Inductive limit switches ride on the carriage of a cutting machine. At each end of the beam they need a target.

- The beam is aluminium. The switch's face passes 27 mm in front of the beam's face.
- The switch is 12 mm across and senses steel at up to 4 mm.
- It must trip when its axis is 850 mm from the beam's middle, and stay tripped for the 45 mm that remain to the buffer.
- An end plate of the carriage also passes, 30 mm in front of the beam's face.
- Nothing may work loose under accelerations of 1 g.
- 400 a year, for a dusty workshop.

The switch needs steel within 4 mm, but the beam's face is 27 mm away. A bent bracket would bridge that and could be knocked out of place. A solid block 25 mm thick cannot, and leaves a gap of 2 mm, half the sensing range. The carriage's end plate clears it by 5 mm.

I saw it from 25 x 20 mm steel bar. The 20 mm height covers the 12 mm switch with 4 mm above and below. The length is 60 mm: the switch runs 45 mm past the edge, and its radius adds 6.

Two M5 countersunk screws, 30 mm apart, go right through into the beam. Their heads must lie flush, because the switch passes 2 mm in front of them. Two screws also stop the block from turning. Zinc plating keeps rust off the face.

The model, in OpenSCAD:

```openscad
// X flag.

$fn = 96;

eps = 0.01;

clear_m5 = 5.5;
sink_r = 5.7;
x_flag = [60, 25, 20];
x_flag_screws = 30;

// For M5 screws, ISO 10642.
// The screw's head is at the origin, the hole goes down along -z.
module countersunk(depth) {
    translate([0, 0, -depth - eps])
        cylinder(h = depth + 2 * eps, d = clear_m5);
    // 90 degree countersink
    translate([0, 0, -sink_r])
        cylinder(h = sink_r + eps, r1 = 0, r2 = sink_r + eps);
}

module x_flag() {
    difference() {
        translate([-x_flag[0] / 2, -x_flag[1], -x_flag[2] / 2])
            cube(x_flag);
        for (s = [-1, 1])
            translate([s * x_flag_screws / 2, -x_flag[1], 0])
                rotate([90, 0, 0])
                    countersunk(x_flag[1]);
    }
}

x_flag();
```
